Four-speed belt drive, driven side. The motor runs at 1420 rpm. This pulley must turn the gearbox shaft at about 2840, 2195, 1490 and 875 rpm.

The motor's pulley has pitch diameters of 112, 102, 86 and 64 mm, in that order of speed. Their groove planes lie 9, 25, 41 and 57 mm from the shoulder on the gearbox shaft. One cogged A-section belt, 13 x 8, serves all four at nearly the same shaft distance and is moved by hand.

The shaft is 17 mm in diameter and 66 long beyond its shoulder, with a 5 x 5 x 50 key. It takes up to 16 N m. The guard leaves a radius of 100 mm and 76 mm of length from the shoulder. Dry, dusty, 400 a year.

Speed ratios and motor pulley give the pitch diameters: 56, 66, 82 and 104 mm. Each pair adds up to 168, which keeps the belt's length almost the same on every step.

The grooves have a 34° angle for these small diameters and are 12 mm deep. The belt is 8 mm thick, so it wedges on its sides and never touches the bottom. The smallest groove still leaves 8.5 mm of iron over the keyway.

Grey iron is cast near to shape, then turned all over, because the grooves must run true at 2840 rpm. Cutting the cone of steps from solid bar would turn much of the bar into chips.

The pulley is 66 mm long, the full length of the journal, and its keyway runs right through. An M8 set screw, in the bottom of the largest groove and opposite the key, keeps it from creeping along the shaft.

CAD program (OpenSCAD, mm):

```openscad
// Worm pulley.

$fn = 192;

eps = 0.01;
SLIP = 0.05;
WORM_STEPS = [56, 66, 82, 104];
GROOVE_PITCH = 16;
PULLEY_W = 66;
GROOVE_ANGLE = 34;

// the bore, the keyway and the set screw's place
bore = 17;
key = 5;
key_depth = 2.3;
screw_d = 8;
screw_z = 57;

// Of an A section, at a depth under its back.
function belt_half_width(depth) = 6.5 - depth * tan(GROOVE_ANGLE / 2);

// Corners (r, z) of step k, with its groove.
function step_profile(k, r, z) = [
    [r, z - 8 - (k == 0 ? 1 : 0)],
    [r, z - 6.5],
    [r - 12, z - belt_half_width(12)],
    [r - 12, z + belt_half_width(12)],
    [r, z + 6.5],
    [r, z + 8 + (k == 3 ? 1 : 0)]
];

// Bore with a DIN 6885 keyway on its +x side.
module keyed_bore(d, width, depth, length) {
    translate([0, 0, -eps])
        cylinder(d = d, h = length + 2 * eps);
    translate([0, -(width + SLIP) / 2, -eps])
        cube([d / 2 + depth, width + SLIP, length + 2 * eps]);
}

module pulley(steps) {
    profile = [
        [0, 0],
        for (k = [0 : len(steps) - 1])
            each step_profile(k, steps[k] / 2 + 3.3, 9 + k * GROOVE_PITCH),
        [0, PULLEY_W]
    ];
    difference() {
        rotate_extrude()
            polygon(profile);
        keyed_bore(bore, key, key_depth, PULLEY_W);
        translate([0, 0, screw_z])
            rotate([0, -90, 0])
                cylinder(d = screw_d, h = 70);
    }
}

pulley(WORM_STEPS);
```
